One end of a drive belt is anchored on the side of a steel box beam whose wall is only 5 mm thick. The anchor must sit 30 mm out from that wall, in line with its partner at the other end. Design what goes between.

Use the anchor's front edge, on the belt's centre line, as datum; "back" is away from the belt. The anchor is 84 mm wide and is held by four M8 screws, at 12 and 30 mm back and 26 mm either side. They reach 13 mm below its seat. A sheet cap slides over the beam's end, and its edge comes to 46 mm back.

The belt pulls forward with up to 2.5 kN, 40 mm above the anchor's seat, and the pull varies with every stroke. 120 a year.

The wall is too thin for threads that hold a pulsing 2.5 kN, so this is a solid block of S235, sawn from 80 x 30 flat bar, drilled, tapped and welded to the beam. The bar's thickness gives the 30 mm offset.

It is 110 mm long, from 42 mm behind the datum to 68 mm in front. The rear end is set by the cap, which it clears by 4 mm. The front end is for the weld: the belt pulls 70 mm above the wall and tips the block forward, with 2.5 x 70 = 175 N m. Over 110 mm the rear weld sees 1.6 kN; a block only 42 mm long would put 4.2 kN there, on a 5 mm wall. The rear weld lies in the 4 mm gap before the cap, so its leg must be no more than 3 mm, which leaves the cap 1 mm. With a throat of 2.1 mm over the block's 80 mm width, 1.6 kN is only about 10 MPa.

The four M8 threads are 16 mm deep, and their drill stops well inside the block, so the beam's wall stays whole and no chips fall into it.

The part in CadQuery (millimetres):

```python
"""Anchor packer."""

import math
import cadquery as cq

BLOCK_L = 90
FOOT_L = 150
FOOT_LUG = 12
TAKE_UP = 6
BLOCK_START = FOOT_L - FOOT_LUG - TAKE_UP - BLOCK_L
KICK_W = 250
PACKER = (110, 80)
NOSE_X = 135
CHEEK_T = 20


def tapped(body, points, d, pitch, depth):
    """A blind thread, with the tap drill running on under it."""
    top = cq.Workplane("XY").pushPoints(points)
    thread = top.circle(d / 2).extrude(-depth)
    drill = top.circle((d - pitch) / 2).extrude(-(depth + 2 * pitch))
    return body.cut(thread).cut(drill)


SIDES = (-1, 1)
SCREW_D, SCREW_PITCH, SCREW_LENGTH, SCREW_GRIP = 8, 1.25, 20, 7
FOOT_SCREWS = [(x, s * 26) for x in (12, 30) for s in SIDES]
PACKER_T = NOSE_X + CHEEK_T - KICK_W / 2

piece = (
    cq.Workplane("XY")
    .box(PACKER[0], PACKER[1], PACKER_T, centered=(False, True, False))
    .translate((BLOCK_START - PACKER[0], 0, -PACKER_T))
)
result = tapped(piece, FOOT_SCREWS, SCREW_D, SCREW_PITCH, math.ceil(SCREW_LENGTH - SCREW_GRIP + 2 * SCREW_PITCH))
```
